- Hides the front of a measuring machine's granite base and supports the feet of the panels above. 40 a year.
- Datum: enclosure's front left corner on the floor; x right, y back, z up, in mm.
- Outside faces: x = 0, y = 0 and x = 1140, with the front left corner cut from (0, 155) to (155, 0).
- The rear skirt begins at y = 676 on the left and y = 138 on the right.
- Granite: 30 behind the straight faces, from z = 80 up. M6 standoffs end 2 inside the side faces: left y = 300 and 600, right y = 90, each at z = 150 and 520.
- Panels start at z = 600. Their M5 screws come down at (15, 640), (600, 15), (700, 15), (1050, 15) and (1125, 95).
- Through the left face: a lifting bar at y = 260, z = 440, under a 64 cap; a 40 rubber mount at y = 400, z = 388.
- Cut corner: a 50 hour meter for 230 V, centred at x = 97, y = 58, z = 538.
- Earth: an M6 stud pressed into the left face at y = 640, z = 560, pointing inward.
- Levelling hexagons reach z = 46 and need a spanner.

One folded sheet can cover the left side, cut corner, front and right return without a seam at the front. I make it from 2 mm DC01, laser cut, folded and powder coated. At 40 a year that needs no die.

The skirt runs from z = 50 to 600. Its lower edge stays 4 mm above the levelling hexagons, so a spanner gets in with the skirt fitted.

Lips 25 mm wide stiffen the top and bottom edges. Along the straight faces the top one stops 5 mm short of the granite. The top lip also takes the panels' screws. Sheet of 2 mm holds only 2.5 turns of an M5 thread, so five clinch nuts are pressed in.

Six M6 screws hold the skirt, all in its two side faces. The hole round the 40 mm rubber mount is 50 mm, so the mount can move without touching the sheet. The lifting hole is cut to 64 mm for its cap.

CAD program (CadQuery, mm):

```python
"""Front skirt. Here z = 0 is its lower edge, 50 above the floor; x and y are as in the brief."""

import math
import cadquery as cq

WIDTH = 1140
BAY_Y = 552
CORNER = 155  # cut corner, along each face
SKIRT_Z = 50
WAIST_Z = 600
SHEET = 2
BEND_R = 2
LIP = 25
LEFT_RETURN = 121
CORNER_RETURN = 135
LIFT_YS, LIFT_Z, LIFT_CAP_D = (260, 830), 440, 64  # either side of the centre of mass
STAY_YS = (400, 930)
STAY_Z = 388
STAY_D = 40
CLEARANCE = {3: 3.4, 4: 4.5, 5: 5.5, 6: 6.6, 8: 9, 10: 11, 12: 13.5, 16: 17.5}
CLINCH = {3: (4.2, 6.3, 1.5), 4: (5.4, 7.9, 2), 5: (6.4, 8.7, 2), 6: (8.7, 11, 4)}  # self-clinching nuts: shank, body, height
STUD_D = 6
UP = cq.Vector(0, 0, 1)

height = WAIST_Z - SKIRT_Z
bend = BEND_R + SHEET
left_end = BAY_Y + LEFT_RETURN
half_turn = math.tan(math.radians(45 / 2))
turns = [0, half_turn, half_turn, 1, 0]  # tangent of half the turn at each point


def lip(a, b, turn_a, turn_b):
    """The top lip on the side a to b, turned inward, with mitred ends."""
    a, b = cq.Vector(*a, 0), cq.Vector(*b, 0)
    along = (b - a).normalized()
    toward = UP.cross(along)
    start = a + along * (bend * turn_a + 1)
    end = b - along * (bend * turn_b + 1)
    length = (end - start).Length
    s = math.sqrt(0.5)
    knee = (
        cq.Workplane(cq.Plane(start + UP * (height - bend), toward, along))
        .moveTo(0, 0)
        .threePointArc((bend - bend * s, bend * s), (bend, bend))
        .lineTo(bend, BEND_R)
        .threePointArc((bend - BEND_R * s, BEND_R * s), (SHEET, 0))
        .close()
        .extrude(length)
    )
    leg = (
        cq.Workplane(cq.Plane(start + UP * (height - SHEET), along, UP))
        .polyline([
            (0, bend),
            (length, bend),
            (length - turn_b * (LIP - bend), LIP),
            (turn_a * (LIP - bend), LIP),
        ])
        .close()
        .extrude(SHEET)
    )
    return knee.union(leg)


# upright folded sheet
outer = [(0, left_end), (0, CORNER), (CORNER, 0), (WIDTH, 0), (WIDTH, CORNER_RETURN)]
inner = [
    (SHEET, left_end),
    (SHEET, CORNER + SHEET * half_turn),
    (CORNER + SHEET * half_turn, SHEET),
    (WIDTH - SHEET, SHEET),
    (WIDTH - SHEET, CORNER_RETURN),
]
skirt = (
    cq.Workplane("XY", origin=(0, 0, bend))
    .polyline(outer + inner[::-1])
    .close()
    .extrude(height - 2 * bend)
)
for corners, radius in ((inner[1:-1], BEND_R), (outer[1:-1], bend)):
    for x, y in corners:
        skirt = skirt.edges(cq.selectors.NearestToPointSelector((x, y, height / 2))).fillet(radius)

# mitred lips at the top and the bottom
for k in range(4):
    top = lip(outer[k], outer[k + 1], turns[k], turns[k + 1])
    skirt = skirt.union(top).union(top.mirror("XY", (0, 0, height / 2)))

# hour meter
skirt = skirt.cut(
    cq.Workplane(cq.Plane((97, CORNER - 97, 538 - SKIRT_Z), (1, -1, 0), (-1, -1, 0)))
    .circle(50.2 / 2)
    .extrude(-SHEET)
)

# left side: earth stud, lifting bar, rubber mount (stay) and screws
screw_zs = (150 - SKIRT_Z, 520 - SKIRT_Z)
for d, places in (
    (STUD_D, [(640, 560 - SKIRT_Z)]),
    (LIFT_CAP_D, [(LIFT_YS[0], LIFT_Z - SKIRT_Z)]),
    (STAY_D + 10, [(STAY_YS[0], STAY_Z - SKIRT_Z)]),
    (CLEARANCE[6], [(y, z) for y in (300, 600) for z in screw_zs]),
):
    skirt = skirt.cut(cq.Workplane("YZ").pushPoints(places).circle(d / 2).extrude(SHEET))

# right side: screws
skirt = skirt.cut(
    cq.Workplane("YZ", origin=(WIDTH - SHEET, 0, 0))
    .pushPoints([(90, z) for z in screw_zs])
    .circle(CLEARANCE[6] / 2)
    .extrude(SHEET)
)

# clinch nuts in the top lips, for the feet of the panels
skirt = skirt.cut(
    cq.Workplane("XY", origin=(0, 0, height - SHEET))
    .pushPoints([(15, 640), (600, 15), (700, 15), (1050, 15), (WIDTH - 15, 95)])
    .circle(CLINCH[5][0] / 2)
    .extrude(SHEET)
)

result = skirt
```
